Two of these carry the battery's current into a sterilisable saw, so we need 3,000 a year. Each passes through a plastic plate, 3.5 mm thick, that is moulded round it. The plate's outer face is the datum.

Outside, the battery slides on along the face, and its sprung blade wipes over the contact and presses it inward. It should stand 1 to 2 mm proud. The neighbouring contact is 12 mm away, centre to centre, and of opposite polarity. Inside, there is free room to 12 mm from the datum, where a stranded lead, 2 mm thick, is soldered on.

Current: 10 A at 13.2 V. The plastic must hold the contact against push and pull, and water must not find an easy way along it. The outer end sees blood, washing and steam at 137 °C, and has to stay bright.

A round pin can be turned complete from bar, and it leaves an even wall of plastic round it. Phosphor bronze conducts well enough and resists corrosion. Gold laid straight on it would tarnish, as copper creeps through in the heat, so 2 to 4 µm of nickel is plated on first; 1.5 µm of gold over that keeps the face bright through steam.

The head is 5 mm across and stands 1.5 mm proud, with a 45-degree edge so that the battery's blade rides up onto it. Between neighbours, 7 mm stays clear.

Inside the plate, a groove 3 mm across runs from 1 to 2.5 mm. Plastic fills it, holds the pin both ways, and makes a longer path for water. This neck is also the smallest solid section: 10 A / 7.1 mm² = 1.4 A/mm², which is low.

The 4 mm tail ends 8 mm from the datum. A 2.2 mm hole, 3.5 mm deep, forms a cup for soldering the 2 mm lead.

CAD program (FreeCAD, mm):

```python
"""Contact."""

import FreeCAD as App
import Part
from FreeCAD import Vector

CONTACT_OUT, CONTACT_IN = [(4, -1.5), (5, -1), (5, 1), (3, 1), (3, 2.5), (4, 2.5), (4, 8)], [(2.2, 4.5), (2.2, 8)]


def turned(outline):
    """The outline, given as (diameter, z), revolved about z."""
    points = [(0, outline[0][1]), *[(d / 2, z) for d, z in outline], (0, outline[-1][1])]
    wire = Part.makePolygon([Vector(x, 0, z) for x, z in points + points[:1]])
    return Part.Face(wire).revolve(Vector(0, 0, 0), Vector(0, 0, 1), 360)


result = turned(CONTACT_OUT).cut(turned(CONTACT_IN))
Part.show(result)
```
